At the lowest point of a spraying drone's tank, liquid leaves through a screw-on strainer cap. This part is the threaded stub that the cap screws on to.

Datum is the tank's underside there: a flat HDPE seat, 48 mm across, round a 36 mm hole in a 2.6 mm rotomoulded wall. The cap has a bore of 42.2 mm and right-hand ridges of 3 mm pitch that reach in to 40.7 mm. Fully home, it presses a 2 mm silicone ring, 25 mm inside, upward with its top face 13 mm below the datum. The cap's rim comes up to 2.4 mm below the datum.

It must stay tight when the hose is tugged, and as little liquid as possible may stand in it when the tank is drained. The cap comes off daily for cleaning. One a machine, 2,000 a year.

The silicone ring needs a flat, solid face to seal on, so the stub ends in an inward ledge and not in a bare rim. The ledge is flat from 24 to 39.6 mm diameter and lies 13 mm below the seat. Its upper side falls toward the 24 mm opening, so little liquid is left standing.

The stub is injection-moulded in HDPE for a true thread, and spin-welded to the tank. A 35.8 mm pilot centres it in the hole. The flange is 46 mm across and 2 mm thick at its root, which keeps it above the cap's rim.

The thread is 42 mm outside, of 3 mm pitch, and runs two full turns. It overlaps the cap's ridges by 0.65 mm a side. About 3.6 mm of wall behind it takes the tug of the hose and daily use.

The part in CadQuery (millimetres):

```python
"""Outlet spigot. z = 0 is the face that is welded; the pad seals on the ledge at its other end."""

import math
import cadquery as cq

DRAFT = 1
LEAD_IN = 0.5
ROOT_RADIUS = 1
SPIGOT_STUB_D = 48
SPIGOT_SEAT_Z = 118
SPIGOT_Z = 105
SPIGOT_HOLE = 36
SPIGOT_BORE = 24
FITTING_T = 2
PILOT_L = 2.4
PILOT_T = 1.6
PILOT_PLAY = 0.2
SPIGOT_D, SPIGOT_PITCH, SPIGOT_THREAD_Z = 42, 3, SPIGOT_Z + 2
THREAD_TURNS = 2
THREAD_FLANK = 25
THREAD_H = 1.2
THREAD_LAND = 0.8
THREAD_CROWN = 0.1
THREAD_PLAY = 0.1


def tan(degrees):
    return math.tan(math.radians(degrees))


def thread_ridge(crest, pitch):
    """A right-hand ridge from z = 0 up, in single turns, on a neck; its foot reaches into what carries it."""
    def flank(depth, side):
        return crest / 2 - depth, side * (THREAD_LAND / 2 + depth * tan(THREAD_FLANK))

    high = THREAD_H + THREAD_PLAY
    turn = (
        cq.Workplane("XZ")
        .moveTo(*flank(THREAD_CROWN, -1))
        .lineTo(*flank(high, -1))
        .lineTo(*flank(high, 1))
        .lineTo(*flank(THREAD_CROWN, 1))
        .threePointArc((crest / 2, 0), flank(THREAD_CROWN, -1))
        .close()
        .sweep(cq.Wire.makeHelix(pitch, pitch, crest / 2), isFrenet=True)
    )
    return cq.Workplane().newObject(
        [turn.val().moved(cq.Location((0, 0, k * pitch))) for k in range(THREAD_TURNS)]
    )


root, low, pilot = SPIGOT_D / 2 - THREAD_H, SPIGOT_Z - SPIGOT_SEAT_Z, (SPIGOT_HOLE - PILOT_PLAY) / 2
bore, flange = pilot - PILOT_T, SPIGOT_STUB_D / 2 - ROOT_RADIUS
spigot = (
    cq.Workplane("XZ")
    .polyline([
        (SPIGOT_BORE / 2, low), (root, low), (root, -FITTING_T), (flange, -FITTING_T + LEAD_IN / 2), (flange, 0), (pilot, 0), (pilot, PILOT_L - LEAD_IN), (pilot - LEAD_IN, PILOT_L),
        (bore, PILOT_L), (bore + low * tan(DRAFT), low + FITTING_T + 1), (SPIGOT_BORE / 2, low + FITTING_T)])
    .close()
    .revolve(360, (0, 0), (0, 1))
    .union(thread_ridge(SPIGOT_D, SPIGOT_PITCH).translate((0, 0, SPIGOT_THREAD_Z - SPIGOT_SEAT_Z)))
)

result = spigot
```
